Cable bundles in a robot have to be tied down on both sides of each moving joint. One kind of holder serves all ten places.

- Seat: a flat face with two M5 screws, 24 mm apart. Datum: the middle between them.
- In seven places the bundle is tied 41 mm above the seat and runs parallel to the line through the screws; in three it runs square to the seat and is tied about 28 from it. In one of these three the holder sits turned over on the rim of an opening, whose edge is 7.5 from the screws' line, and its upright reaches in through the opening.
- Its ties are ordinary cable ties, threaded by hand and cut off at service.
- Pull of the moving cables: up to 60 N in any direction.
- The screws must be reachable with a straight key.
- Nothing may chafe a cable, over years of movement.
- Dusty, partly greasy surroundings.
- 10,000 a year, so seconds of labour count.

One bend makes the whole holder: a foot for the screws and an upright for the ties. It is cut from 2 mm DC01 sheet and bent, which suits 10,000 a year.

The foot has two 5.5 holes. The upright's inner face stands 10 mm from their line, so a screw head and a straight key fit beside it.

The upright is 38 wide and 45 high, with a window of 22 × 16. Above the window remains a bridge 8 high, centred at 41, which the ties go round. Two 8 mm legs carry it, and take the ties of bundles that run square to the seat. At 60 N across the sheet, the legs see 60 × 20 / 10.7 ≈ 112 MPa at the window's lower edge, and the full width above the bend about 90. Both are below the yield of this steel.

The window's corners are rounded. The upright's two top corners are rounded to 4 mm, because bundles cross them: tumbling would only blunt a square point, and a cable could chafe there. Tumbling takes the edge off every cut, because the cables lie right against them, and paint keeps rust away.

The model, in build123d:

```python
"""Harness bracket."""

from build123d import *

SHEET = 2
WAYS = {"+X": (1, 0, 0), "-X": (-1, 0, 0), "+Y": (0, 1, 0), "-Y": (0, -1, 0), "+Z": (0, 0, 1), "-Z": (0, 0, -1)}
UP = (Align.CENTER, Align.CENTER, Align.MIN)


def toward(at, way, x=None):
    """The place at a point with its z along way."""
    return Plane(at, WAYS[x or ("+Y" if way[1] == "X" else "+X")], WAYS[way]).location


CLEAR = {3: 3.4, 4: 4.5, 5: 5.5, 6: 6.6, 8: 9, 10: 11, 12: 13.5, 16: 18, 20: 22}


def outline(points):
    """A polygon whose corners with a third number are rounded by it."""
    area = sum(p[0] * q[1] - q[0] * p[1] for p, q in zip(points, points[1:] + points[:1]))
    with BuildSketch() as sketch:
        Polygon(*[p[:2] for p in points[::1 if area > 0 else -1]], align=None)
        for p in points:
            if len(p) == 3:
                fillet(sketch.vertices().sort_by_distance(p[:2])[0], p[2])
    return sketch.sketch


def sideways(sketch, y0, y1, mode=Mode.ADD):
    """Extrudes a sketch drawn in x and z from y0 to y1."""
    return extrude(Plane.XZ.offset(-max(y0, y1)) * sketch, abs(y1 - y0), dir=(0, -1, 0), mode=mode)


def boss(at, way, d, height, mode=Mode.ADD):
    with Locations(toward(at, way)):
        Cylinder(d / 2, height, align=UP, mode=mode)


def slab(length, width, radius):
    with BuildSketch() as sketch:
        RectangleRounded(length, width, radius)
    return sketch.sketch


BRACKET_HOLES = 12  # half the distance between a harness bracket's screws


def bent(path, thick, radius):
    """Section of a bent sheet: one face follows path, and the metal lies to its left."""
    ways = [(Vector(b) - Vector(a)).normalized() for a, b in zip(path, path[1:])]
    near, far = [], []
    for k, point in enumerate(path):
        a, b = ways[max(k - 1, 0)], ways[min(k, len(ways) - 1)]
        other = Vector(point) + Vector(-a.Y - b.Y, a.X + b.X) * (thick / (1 + a.dot(b)))
        radii = [(radius + thick,), (radius,)][::1 if a.cross(b).Z > 0 else -1] if 0 < k < len(ways) else [(), ()]
        near.append((*point, *radii[0]))
        far.append((other.X, other.Y, *radii[1]))
    return outline(near + far[::-1])


with BuildPart() as bracket:
    extrude(Plane.YZ * bent([(-7, 0), (12, 0), (12, 45)], SHEET, SHEET), 19, both=True)
    sideways(Pos(0, 29) * slab(22, 16, 2), 9, 13, Mode.SUBTRACT)
    fillet(bracket.edges().filter_by(Axis.Y).group_by(Axis.Z)[-1], 4)  # bundles cross the top corners
    for side in (-1, 1):
        boss((side * BRACKET_HOLES, 0, 0), "+Z", CLEAR[5], SHEET, Mode.SUBTRACT)

result = bracket.part
```
